- Holds the jet insert in the outlet of a chromed basin spout. Caretakers take it out to remove lime.
- Datum: the flat seat inside the spout; distances count outwards.
- Spout: 23 mm bore to 1.5, female M24 × 1 from 1.5 to 8 with unfinished turns at its inner end, then a 24.4 mouth. The spout's underside slants across the outlet: about 5.8 out at the back, 7.5 in the middle and 9.3 at the front.
- Washer: 22.5 across, 15 bore, 3 thick; to be squeezed to 2.5.
- Insert: 20 across and 9.5 long, flush with the washer; water leaves through its middle.
- If lime chokes the insert, 6 bar pushes on it: about 190 N.
- Drinking water to 60 °C; the visible end must match chrome.
- 50,000 a year.

This is a thin threaded sleeve, so I turn it from tube in brass CW617N, which has less lead than free-cutting brass and takes chrome.

- **Length 10.5:** the 9.5 insert plus a 1 mm lip. The lip's 18.5 opening leaves 0.75 all round under the insert; 190 N shears it at only 3 MPa.
- **Plain end:** 22.6 across and 1.5 long. It passes the unfinished turns and reaches the washer.
- **Thread:** runs to 6.5 from the inner end. With the washer at 2.5, up to four turns engage, and one more turn lies outside the spout's thread. So the washer stops the housing, not the thread's run-out.
- **Bore 20.2:** the insert drops in and out by hand.
- **Spanner flats:** 22 apart on the last 3.5 mm, which stands outside the spout. The wall there is still 0.9.
- **Outer edge:** R1, for polishing and for fingers.

The model, in CadQuery:

```python
"""Aerator housing. Z = 0 is its inner end, 2.5 out from the seat in the spout; outwards is -Z."""

import cadquery as cq

AERATOR_D = 24
HOUSING_L = 10.5
HOUSING_EDGE_R = 1
FLATS_AF = 22
FLATS_H = 3.5
PILOT_D, PILOT_L = 22.6, 1.5  # a plain end reaches the washer past the last, unfinished turns of the body's thread
INSERT_D = 20.2
LIP_D = 18.5
LIP_T = 1

housing = (
    cq.Workplane("XY", origin=(0, 0, -PILOT_L))
    .circle(AERATOR_D / 2)
    .extrude(-(HOUSING_L - PILOT_L))
    .faces("<Z").edges().fillet(HOUSING_EDGE_R)
    .faces(">Z").edges().chamfer((AERATOR_D - PILOT_D) / 2)
    .faces(">Z").workplane().circle(PILOT_D / 2).extrude(PILOT_L)
    .faces(">Z").workplane().hole(INSERT_D, HOUSING_L - LIP_T)
    .faces(">Z").workplane().hole(LIP_D)
)

flats = (  # spanner flats
    cq.Workplane("XY", origin=(0, 0, -HOUSING_L))
    .rarray(1, FLATS_AF + 2, 1, 2)
    .rect(AERATOR_D, 2)
    .extrude(FLATS_H)
)

result = housing.cut(flats)
```
